- Front corner post in the welded frame of a wheeled ball launcher. It carries one end of the road wheels' axle.
- Datum: the post's vertical centreline and the floor.
- Axle: 12.7 mm, running crosswise at 127 mm height. The wheel's middle is 42.5 mm outboard of the centreline.
- Lower rails, 25 mm square, meet the inboard and rear faces at the axle's height. The front one is hollow, and the axle runs inside it.
- A top rail rests on the post at 610 mm.
- The side panel lies 12.5 mm outboard of the centreline, with M5 screws at 278 and 510 mm.
- On the left post only, an electrical box hangs from two M5 pegs on the rear face, at 430 and 540 mm.
- Load: 950 N at the wheel when a full machine drops off a kerb.
- Outdoor use. 1,600 a year, left and right alike.

The post has to weld to 25 mm rails on two sides and give a flat face to the panel, so it is 25 x 25 x 3 mm square tube, sawn to 502 mm. It starts 108 mm above the floor.

The axle passes through both walls in 13 mm holes. If those two walls alone held the axle, 22 mm apart, the outer one would take 950 x 53.5 / 22 = 2.3 kN. Over 12.7 x 3 mm that is 61 MPa. The rear rail's weld, close beside the hole, softens the 6063-T6 to a yield of about 55 MPa. Under a pin in a hole the wall bears about 1.6 times its yield, or 88 MPa, so it still holds.

Nobody can hold a nut inside a closed tube, so every M5 thread is a blind rivet nut. Its seat is a 7 mm hole with a small countersink, which lets the nut lie flush under the panel.

Turned half round, the same post serves on the other side, and one drilling jig makes all 1,600. The peg seats are drawn in both the front and the rear face, but one face is enough: only the left post carries pegs, and its rear face is always the same face of the tube. The pair in its front face is never used and should be left out before the post is made, which saves 3,200 holes a year.

CAD program (build123d, mm):

```python
"""Front upright."""

from build123d import *

RIVET_NUT = {5: (7, 7.9, 9.8), 6: (9, 9.9, 12.8)}  # hole, countersink, depth when set flush
DECK_Z = 640
DECK_T = 5
TUBE, TUBE_WALL, TUBE_R = 25, 3, 2  # welded inner frame
RAIL_Z = DECK_Z - DECK_T - TUBE / 2
UPRIGHT_FOOT, UPRIGHT_TOP = 108, RAIL_Z - TUBE / 2
SIDE_SCREW_Z = (278, 510)
WHEEL_R = 127
AXLE_D = 12.7  # 1/2 inch, for the wheels' bores and push caps
EBOX_PEG_Z = (430, 540)
X = Vector(1, 0, 0)
Y = Vector(0, 1, 0)
SIDES = (-1, 1)


def seat(at, way, across=None):
    """A place whose z axis points along way."""
    return Location(Plane(Vector(at), x_dir=across, z_dir=way))


def holes(d, places, reach=4):
    """Holes of diameter d through the given places, reach to either side of them."""
    with Locations(*places):
        Cylinder(d / 2, 2 * reach, mode=Mode.SUBTRACT)


def nut_seats(places, d=5):
    """Holes for rivet nuts in a tube's wall; each place points out of the tube."""
    hole, sink, _ = RIVET_NUT[d]
    with Locations(*places):
        CounterSinkHole(hole / 2, sink / 2, TUBE_WALL + 1, 90)


def box_tube(plane, start, end):
    with BuildSketch(plane.offset(start)) as section:
        RectangleRounded(TUBE, TUBE, TUBE_R)
        Rectangle(TUBE - 2 * TUBE_WALL, TUBE - 2 * TUBE_WALL, mode=Mode.SUBTRACT)
    extrude(section.sketch, end - start)


with BuildPart() as upright:  # +x is outboard
    box_tube(Plane.XY, UPRIGHT_FOOT, UPRIGHT_TOP)
    holes(AXLE_D + 0.3, [seat((0, 0, WHEEL_R), X)], TUBE)
    nut_seats([seat((TUBE / 2, 0, z), X) for z in SIDE_SCREW_Z] + [seat((0, s * TUBE / 2, z), s * Y) for s in SIDES for z in EBOX_PEG_Z])  # the left post, turned half round, carries its pegs in the +y face; the pair in the -y face is never used

result = upright.part
```
